This piece carries the slewing arm of a bomb disposal robot inside its hull. Datum: centre of the underside, x forward, y left, z up.

- Hull walls stand at y = ±130; M4 screws come through them at x = −38, 0 and 38, z = 4.
- Two 6 mm ribs lie below at x = ±49, with M3 threads at y = ±31, ±77 and ±124.
- The slewing drive bolts on from below: pilot 72, six M4 screws on 81, the first on +x, reaching z = 5.5.
- A bearing ring 120 across sits on top: pilot 72, eight M3 screws on 113, the first at 22.5°, reaching 7 mm in.
- Loads: 130 N m tilting, whichever way the arm points, and 110 N m of slewing torque.
- Leads up to 9 mm thick rise on both sides, near y = ±90.
- 20 a year.

The plate has to join two bolt circles to two walls and two ribs, all square to each other. I mill it from 8 mm 6061-T6, so the bore and both circles come from one set-up. Eight millimetres takes the M3 screws' 7 mm of thread and leaves room for M4 threads in the edges.

The tilting moment goes to the ribs: fore and aft it puts 130 / 0.098 = 1.3 kN on each. Nearly all of that passes through the two countersunk M3 screws nearest the bore, at y = ±31, so about 660 N each; the four farther out hang on narrow strips beside the windows and take little. Sideways the inner screws stand only 62 apart, and each sees 130 / (2 × 0.062) = 1.05 kN. With the arm pointing in between, the worst is √(0.66² + 1.05²) = 1.24 kN. A countersunk M3 of class 8.8 breaks at about 3.2 kN, so they hold. The plate itself needn't be stiff over its full width.

A strip 108 wide covers the ribs. But the bearing ring's outermost holes reach x = 53.7, which would leave 0.3 mm of edge. A round bulge of 122 diameter gives them 3 mm, blended in with 12 mm radii. One 72 bore centres the drive from below and the ring from above. Two windows of 84 × 53 let the leads through and save weight.

CAD program (build123d, mm):

```python
"""Turret plate."""

import math
from functools import cache
from build123d import *

SIDE_IN = 130
TURRET_PLATE = (48, 56)
TURRET_SCREWS = (-38, 0, 38)
RIB_X = 49
RIB_NODES = (31, 77, 124)
TURRET_RING = 120
TURRET_RING_PCD = 113
REDUCER_PILOT = 72
REDUCER_PCD = 81
PITCH = {2: 0.4, 2.5: 0.45, 3: 0.5, 4: 0.7, 5: 0.8, 6: 1}
CLEAR = {2: 2.4, 2.5: 2.9, 3: 3.4, 4: 4.5, 5: 5.5, 6: 6.6}
EDGE = 0.4
UP = (0, 0, 1)
DOWN = (0, 0, -1)
ADD = Mode.ADD
CUT = Mode.SUBTRACT


def polar(radius, angle):
    return radius * math.cos(math.radians(angle)), radius * math.sin(math.radians(angle))


def ring(count, pcd, z, first=0):
    """A bolt circle."""
    return [(*polar(pcd / 2, first + 360 * k / count), z) for k in range(count)]


def level(points, z):
    return [(x, y, z) for x, y in points]


def corners(half_x, half_y, x=0, y=0):
    return [(x + a * half_x, y + b * half_y) for a, b in ((-1, -1), (1, -1), (1, 1), (-1, 1))]


def seats(points, out):
    return [Plane(point, z_dir=out).location for point in points]


def outline(points, plane=Plane.XY, radius=0):
    """A polygon of (x, y) or (x, y, corner radius)."""
    with BuildSketch(plane) as sketch:
        Polygon(*[point[:2] for point in points], align=None)
        for x, y, *own in points:
            if r := own[0] if own else radius:
                fillet(sketch.vertices().sort_by_distance((x, y, 0))[0], r)
    return sketch.sketch


def slab(points, low, high, radius=0, mode=ADD, plane=Plane.XY):
    extrude(outline(points, plane.offset(low), radius), high - low, dir=plane.z_dir, mode=mode)


def holes(points, out, d, depth):
    """Holes into the face that looks toward out."""
    with Locations(*seats(points, out)):
        Cylinder(d / 2, depth, align=(Align.CENTER, Align.CENTER, Align.MAX), mode=CUT)


def tapped(points, out, m, depth):
    """Blind threads, with the tap drill three pitches deeper."""
    holes(points, out, m - PITCH[m], depth + 3 * PITCH[m])
    holes(points, out, m, depth)


def sunk(points, out, m, depth, over=0):
    """Clearance holes with the countersink of ISO 10642, which may run on over the head."""
    holes(points, out, CLEAR[m], depth)
    with Locations(*seats([Vector(point) + Vector(out) * over for point in points], out)):
        Cone(m / 2, 1.12 * m + over, 0.62 * m + over, align=(Align.CENTER, Align.CENTER, Align.MAX), mode=CUT)


def lead_in(points, out, d):
    with Locations(*seats(points, out)):
        Cone(d / 2, d / 2 + EDGE, EDGE, align=(Align.CENTER, Align.CENTER, Align.MAX), mode=CUT)


def seat_bore(points, out, d, depth):
    holes(points, out, d, depth)
    lead_in(points, out, d)


RIB_HOLES = [(a * RIB_X, b * y) for a in (1, -1) for b in (1, -1) for y in RIB_NODES]


@cache
def make_turret_plate():
    t = TURRET_PLATE[1] - TURRET_PLATE[0]
    with BuildPart() as part:
        with BuildSketch() as shape:
            Rectangle(2 * RIB_X + 10, 2 * SIDE_IN)
            Circle(TURRET_RING / 2 + 1)
            fillet([corner for corner in shape.vertices() if 1 < abs(corner.Y) < TURRET_RING / 2], 12)
        extrude(amount=t)
        seat_bore([(0, 0, 0)], DOWN, REDUCER_PILOT, t)
        holes(ring(6, REDUCER_PCD, 0), DOWN, 4, t)
        holes(ring(8, TURRET_RING_PCD, 0, 22.5), DOWN, 3, t)
        sunk(level(RIB_HOLES, t), UP, 3, t)
        for s in (1, -1):
            slab([(x, s * y) for x, y in corners(42, 26.5, 0, 88.5)], 0, t, 10, CUT)  # cable ways
            tapped([(x, s * SIDE_IN, t / 2) for x in TURRET_SCREWS], (0, s, 0), 4, 11.5)
    return part.part


result = make_turret_plate()
```
